On top of a forklift's fork head stands the motor that turns the forks, with open gears beside it. A cowl covers them: two flat side sheets, and this part, which joins them over the top and down the back. Lengths are from the forks' pivot axis, heights from the plate that carries the gears.

- The side sheets' inner faces are 190 mm apart. They carry the cowl's fixings.
- The motor's top is 410 mm high and 86 mm across, 120 mm in front of the axis.
- The large gear turns about the pivot axis with an 84 mm tip radius, up to 96 mm high. The plate below ends in a 95 mm radius.
- A cabinet's back stands 328 mm in front.
- Loads swing past 225 mm behind the axis.
- It carries no load, but must not rattle, and should be painted a warning colour.
- Sixty a year; it comes off for service.

Since the side sheets hold the cowl, this part only has to keep its shape. It is one strip of 2 mm DC01, 190 mm wide, laser cut and bent twice on a press brake. Its long edges are welded to the side sheets, which makes a stiff box that can't rattle and lifts off as one piece.

The strip rises behind the gears, slopes forward and runs level over the motor. Its outer face stands 105 mm behind the pivot axis: 8 mm clear of the plate's round end, 19 mm clear of the gear, and well inside the loads' path. The level part's underside is 416 mm high, 6 mm over the motor.

It ends 10 mm short of the cabinet, and its lower edge hangs 30 mm above the plate. The two bends, of about 46° and 44°, have an inside radius of 20 mm. The paint is orange.

The model, in build123d:

```python
"""Cowl band.

x runs backward, with the forks' pivot axis at x = 1800; y runs up, with the top of the plate that carries the gears at y = 1040; z runs across, from one side sheet to the other.
"""

from functools import cache
from math import acos, sin, tan
from build123d import *

HEAD_HALF = 95
SHEET = 2
COWL = ((1482, 1458), (1800, 1458), (1905, 1358), (1905, 1070))


def outline(*corners):
    """A face through corners (x, y) or (x, y, radius)."""
    points, runs = [Vector(*c[:2]) for c in corners], []
    for k, corner in enumerate(corners):
        here = points[k]
        back, on = (points[k - 1] - here).normalized(), (points[(k + 1) % len(points)] - here).normalized()
        if len(corner) > 2 and corner[2]:
            r, half = corner[2], acos(back.dot(on)) / 2
            runs.append((here + back * (r / tan(half)), here + (back + on).normalized() * (r / sin(half) - r), here + on * (r / tan(half))))
        else:
            runs.append((here,))
    edges = []
    for run, following in zip(runs, runs[1:] + runs[:1]):
        if len(run) > 1:
            edges.append(Edge.make_three_point_arc(*run))
        if (run[-1] - following[0]).length > 1e-6:
            edges.append(Edge.make_line(run[-1], following[0]))
    face = Face(Wire(edges))
    return face if face.normal_at().Z > 0 else -face


def folded(path, t, r):
    """The section of a sheet bent along a path with inside radius r; the metal lies left of the path."""
    points = [Vector(*p) for p in path]
    ways = [(b - a).normalized() for a, b in zip(points, points[1:])]
    near, far = [], []
    for point, a, b in zip(points, ways[:1] + ways, ways + ways[-1:]):
        turn = round(a.cross(b).Z, 6)
        other = point + Vector(-a.Y - b.Y, a.X + b.X) * (t / (1 + a.dot(b)))
        near.append((point.X, point.Y, turn and r + t * (turn > 0)))
        far.append((other.X, other.Y, turn and r + t * (turn < 0)))
    return outline(*near, *reversed(far))


@cache
def make_cowl_band():
    with BuildPart() as p:
        extrude(folded(COWL[::-1], SHEET, 20), 2 * HEAD_HALF)
    return p.part


result = make_cowl_band()
```
